A walking toy of 132 g stands on two of its four paws at a time, and needs grip there. Each leg is made of two halves and swings up to 12° from upright on a hip axis 39.5 mm above the floor. To keep the toy balanced, a front paw must touch the floor about 6.5 mm inboard of the plane where its halves meet, and a rear paw the same distance outboard. Measured from that plane and the floor, the paw's sole has a recess 12.5 mm long, reaching 7.8 mm to each side, with a roof curved at 37.8 mm about the hip; the sole around it is curved at 38.9 mm. From it a slot 4.0 mm wide and as long as the recess, centred on the plane, leads up into the hollow paw. A 4.0 mm boss crosses the slot 6.5 mm above the floor, with free height to 12 mm. A hand on the toy's back puts 25 N on a paw. Yearly need: 800,000, four a toy.

Grip asks for a soft material, so the pad is moulded in TPE. Glue on TPE is unreliable, and the paw offers something better: a tongue 4.0 mm thick stands up in the slot and hangs on the boss by a 4.0 mm hole. Once the halves are closed, the pad cannot come out.

Wings reach 7.7 mm to each side and lie against the recess's roof, which backs them under a pressing hand. Only a narrow tread, from 5.6 to 7.4 mm beside the middle, stands down to the floor. Its surface is curved at 39.5 mm about the hip, so the leg keeps its height within 0.1 mm as it swings.

The tread lies on one side only. Turned round, the same pad puts it inboard in front and outboard behind, which saves a second tool. The gate is at the top of the tongue, hidden in the paw.

The model, in OpenSCAD:

```openscad
/*
Sole pad. It hangs on the paw's screw boss. Its tread is curved about the hip, and lies inboard on the front paws and outboard on the rear ones:
that brings the diagonals, on which the puppy stands in turn, under its centre of mass.
The origin lies on the hip axis, in the plane where the leg's halves meet; y points up, with the floor at y = -39.5, and z points to the tread's side.
*/

$fn = 96;
SOLE_FN = 720;  // for the large radii about the hip
eps = 0.01;

DRAFT = 0.6;
BOSS = 4.0;
SEAM_Z = 39.5;
SOLE_R = 38.9;
PAW_SCREW_Z = 6.5;
PAD_W = 12.4;
PAD_T = 4.0;
PAD_TOP = 10.0;
// half span, depth in the sole, and where the tread lies beside the seam
PAD_WING = 7.7;
PAD_SINK = 1.0;
TREAD = [5.6, 7.4];

back = SOLE_R - PAD_SINK;
face = SOLE_R - 0.1;

// The whole of an outline that is given for x >= 0.
function closed(half) = concat(
    half,
    [for (i = [len(half) - 1 : -1 : 0]) if (half[i][0] > 0) [-half[i][0], half[i][1]]]
);

module sole_ring() {
    rotate_extrude($fn = SOLE_FN)
        polygon([
            [back - 0.1, 0],
            [back, -PAD_WING],
            [face - 0.15, -PAD_WING],
            [face, TREAD[0] - 1.2],
            [SEAM_Z, TREAD[0]],
            [SEAM_Z, TREAD[1]],
            [SEAM_Z - 0.3, PAD_WING],
            [back, PAD_WING]
        ]);
}

// The pad's width, widest at the seam and drafted towards both wings.
module span() {
    w = (PAD_W - 0.1) / 2;
    tip = w - eps * tan(DRAFT);
    translate([0, -SOLE_R, 0])
        rotate([90, 0, 0])
            linear_extrude(4, center = true)
                polygon(closed([
                    [tip, -PAD_WING - eps],
                    [w + PAD_WING * tan(DRAFT), 0],
                    [tip, PAD_WING + eps]
                ]));
}

module tongue() {
    linear_extrude(PAD_T, center = true)
        difference() {
            intersection() {
                offset(r = 0.6) offset(delta = -0.6)
                    polygon(closed([
                        [PAD_W / 2, -SEAM_Z],
                        [PAD_W / 2, 5 - SEAM_Z],
                        [3, PAD_TOP + 0.5 - SEAM_Z]
                    ]));
                circle(back + 0.4, $fn = SOLE_FN);
            }
            translate([0, PAW_SCREW_Z - SEAM_Z])
                circle(BOSS / 2);
        }
}

union() {
    intersection() {
        sole_ring();
        span();
    }
    tongue();
}
```
